- Floats between two hubs and passes a motor's rotation to its encoder without backlash.
- Each hub has two arms, 6 wide and 28 over the tips, on a body 21 across that is cut to 16 in the direction of the arms. The two pairs of arms stand at right angles.
- The hubs face each other with 1.5 between their ends; the arms are 4.5 long in the axial direction, with 0.8 bevels on their flanks at the leading end.
- The shafts may lie 0.1 out of line, and the gap changes by about 0.1 as the motor warms.
- Torque under 20 N mm, both ways, at up to 2,500 rpm.
- Room: a hole 36 across. About 97 °C, greased.
- The encoder is pushed on blind.
- 12,000 a year.

Sliding on steel at 97 °C with a built-in spring suits a moulded plastic. I choose unfilled PPSU, which keeps its stiffness at that heat.

It is a ring 28 outside, 21.7 inside and 7.5 long, with a slot 3.4 deep across each face, one at right angles to the other. The arms enter by 3.0, which leaves 0.8 of end float in all.

One flank of each slot is solid. The other is a lip at each side of the ring, 5 deep and freed by slits; it is 1.2 thick down to the slot's floor and 1.4 below, where it is not milled. The slot is 5.95 wide, so a 6 arm bends the lips by 0.05. With the ring midway, the arm's full width ends 2.2 below the face, above its bevel, and presses the lip there, 2.8 from the root: a strain of some 1.5 x 1.4 x 0.05/2.8² = 1.3%, where PPSU yields at about 7%. Two lips, about 7 N each at radius 12 even if 1.2 thick throughout, hold some 170 N mm, which leaves room over the 20 for the plastic to relax in the heat.

Both flanks are milled after moulding, since 0.05 is finer than the mould holds. The slots have 0.8 lead-ins for blind assembly.

CAD program (CadQuery, mm):

```python
"""Coupling slider."""

import math
import cadquery as cq

RESIN_DRAFT = 0.6
HUB_D = 21
ARM_W = 6
COUPLING_LEAD = 0.8
SLIDER_OD, SLIDER_ID, SLIDER_L, SLIDER_SLOT = 28, HUB_D + 0.7, 7.5, 3.4  # 0.5 of side travel on the hubs and 0.8 of end float
LIP_T, LIP_L, LIP_SLIT, LIP_PRELOAD, FLANK_STOCK = 1.2, 5, 1.2, 0.05, 0.15


def lean(height, angle):
    return height * math.tan(math.radians(angle))


SLOT_FLANKS = (-ARM_W / 2, ARM_W / 2 - LIP_PRELOAD)  # the solid flank, and the lip's as it stands free


def cut_both_faces(body, tool):
    """Cut the tool into the lower face, and a quarter turn round into the upper one."""
    upper = tool.rotate((0, 0, 0), (1, 0, 0), 180).rotate((0, 0, 0), (0, 0, 1), 90).translate((0, 0, SLIDER_L))
    return body.cut(tool).cut(upper)


def slider_cores():
    """What the mould leaves open in one face of the slider: the slots with their lead-ins, and a slit on each side of the lips."""
    (flank, lip), mouth, slope = SLOT_FLANKS, COUPLING_LEAD + FLANK_STOCK, lean(LIP_L, RESIN_DRAFT)
    front, back = lip - FLANK_STOCK, lip + LIP_T
    slot = [(flank - COUPLING_LEAD, 0), (flank + FLANK_STOCK, mouth), (flank + FLANK_STOCK + slope, SLIDER_SLOT), (front - LIP_SLIT, SLIDER_SLOT),
            (front - LIP_SLIT + slope, LIP_L), (front - slope, LIP_L), (front, mouth), (lip + COUPLING_LEAD, 0)]
    slit = [(back, 0), (back + slope, LIP_L), (back + LIP_SLIT - slope, LIP_L), (back + LIP_SLIT, 0)]
    return (
        cq.Workplane("YZ")
        .polyline(slot).close()
        .polyline(slit).close()
        .extrude(SLIDER_OD / 2 + 1, both=True)
    )


def slider_moulding():
    slope, middle, bore, rim = lean(SLIDER_L / 2, 1), SLIDER_L / 2, SLIDER_ID / 2, SLIDER_OD / 2
    half = [(bore + slope, COUPLING_LEAD), (bore + slope + COUPLING_LEAD, 0), (rim - slope, 0)]
    ring = (
        cq.Workplane("XZ")
        .polyline([(bore, middle), *half, (rim, middle), *[(r, SLIDER_L - z) for r, z in half[::-1]]])
        .close()
        .revolve(360, (0, 0), (0, 1))
    )
    return cut_both_faces(ring, slider_cores())


flank, lip = SLOT_FLANKS
slot = cq.Workplane("XY").box(2 * SLIDER_OD, lip - flank, 2 * SLIDER_SLOT).translate((0, (flank + lip) / 2, 0))

result = cut_both_faces(slider_moulding(), slot)
```
